This piece joins a 25 mm tubular landing leg to the flat underside of a spray drone's rear deck, and must keep hold of the leg when the aircraft is lifted. Take as datum the point where the leg's axis meets the deck: the leg leans 14° from square, and two M6 threads in the structure above lie 12 mm from the datum on the side away from the lean, 27 mm to either side. A hard landing brings 284 N up the leg and 23 N·m of bending at the deck, outdoors in wet and dust, and 1,200 pieces are needed a year.

A sleeve on a slanted flange is awkward to machine but simple to mould, and 1,200 a year carries a mould. Glass-filled nylon, PA6-GF30, is stiff enough: 23 N·m on the sleeve's root, about 2,260 mm³, is 10 MPa.

The mould opens along the leg. The bore tapers from 26.1 mm at the deck to 25.1 at the mouth, so the core draws out toward the deck and the leg fits closely at the mouth. The sleeve is 54 mm long with a wall of about 3.6 mm throughout. An M5 bolt across it, 38 mm down, keeps the leg in; 284 N on two walls is 8 MPa.

The flange is 4 mm thick. Its screw holes are 10 mm wide to take metal sleeves with 14 mm heads, which hold the flange where a screw's own 10 mm head would slip through, so that the M6 screws clamp on metal and don't loosen as the nylon creeps. Each screw then pulls with about 0.3 kN. All holes are drilled in a jig.

CAD program (CadQuery, mm):

```python
"""Rear leg socket, drawn upside down: the origin is where the leg's axis meets the deck, z runs down the leg, and the screws lie toward -x."""

import math
import cadquery as cq

CLEAR = {3: 3.4, 4: 4.5, 5: 5.5, 6: 6.6}  # ISO 273 medium


def sin(a):
    return math.sin(math.radians(a))


def cos(a):
    return math.cos(math.radians(a))


def tan(a):
    return math.tan(math.radians(a))


def both(half):
    """An outline from its half at +y."""
    return [*half, *((p[0], -p[1], *p[2:]) for p in reversed(half) if p[1])]


TILT = 7
LIMITERS = {5: (8, 12.5), 6: (10, 14)}
LEG_D = 25
LEG_LEAN = 7.5
HOOP = [(-386, 462), (-534, 178), (-568, 0), (-385, 0), (-243, 155), (28, 155), (163, 0), (366, 0), (226, 402)]
SOCKET_D, SOCKET_L, SOCKET_T, SOCKET_SCREWS, SOCKET_BOLT = 33, 54, 4, [(-12, -27), (-12, 27)], 38


def leg_lean():
    top, low = HOOP[:-3:-1]
    along, fall = low[0] - top[0], low[1] - top[1]
    down = cq.Vector(along, fall * cos(90 + LEG_LEAN), fall * sin(90 + LEG_LEAN))
    return math.degrees(down.getAngle(cq.Vector(sin(TILT), 0, -cos(TILT))))


def corners(points):
    """Each corner (x, y, radius) of a closed outline as the start, middle and end of its arc."""
    out = []
    for before, here, after in zip([points[-1], *points], points, [*points[1:], points[0]]):
        p, r = cq.Vector(*here[:2]), here[2]
        a, b = ((cq.Vector(*q[:2]) - p).normalized() for q in (before, after))
        half = math.degrees(a.getAngle(b)) / 2
        out.append((p + a * (r / tan(half)), p + (a + b).normalized() * (r / sin(half) - r), p + b * (r / tan(half))))
    return out


def outline(plane, points):
    arcs = corners(points)
    start, middle, end = arcs[0]
    wire = cq.Workplane(plane).moveTo(start.x, start.y).threePointArc(middle, end)
    for start, middle, end in arcs[1:]:
        wire = wire.lineTo(start.x, start.y).threePointArc(middle, end)
    return wire.close().val()


def rod(d, start, end, d_end):
    return cq.Workplane(obj=cq.Solid.makeCone(d / 2, d_end / 2, end - start, cq.Vector(0, 0, start), cq.Vector(0, 0, 1)))


lean = leg_lean()
face = cq.Plane(origin=(0, 0, 0), xDir=(cos(lean), 0, sin(lean)), normal=(-sin(lean), 0, cos(lean)))
long = SOCKET_D / 2 / cos(lean) + 1.5
x = SOCKET_SCREWS[0][0]


def sole(less):
    return outline(face, both([(long - less, 16 - less, 12), (x + 6, 36 - less, 7), (x - 9 + less, 36 - less, 7), (-long - 3 + less, 12, 10)]))


plate = cq.Solid.makeLoft([sole(0), sole(0.2).translate(cq.Vector(0, 0, SOCKET_T / cos(lean)))], True)
above = cq.Workplane(face).box(4 * SOCKET_D, 4 * SOCKET_D, 2 * SOCKET_L, centered=(True, True, False))
screws = cq.Workplane(face).pushPoints(SOCKET_SCREWS).circle(LIMITERS[6][0] / 2).extrude(SOCKET_T + 3)
bolt = cq.Workplane("XZ", origin=(0, 0, SOCKET_BOLT)).circle(CLEAR[5] / 2).extrude(SOCKET_D / 2 + 2, both=True)

result = (
    rod(SOCKET_D + 0.6, -15, SOCKET_L, SOCKET_D - 0.8)
    .intersect(above)
    .union(cq.Workplane(obj=plate))
    .cut(rod(LEG_D + 1.4, -15, SOCKET_L, LEG_D + 0.1))
    .cut(screws)
    .cut(bolt)
)
```
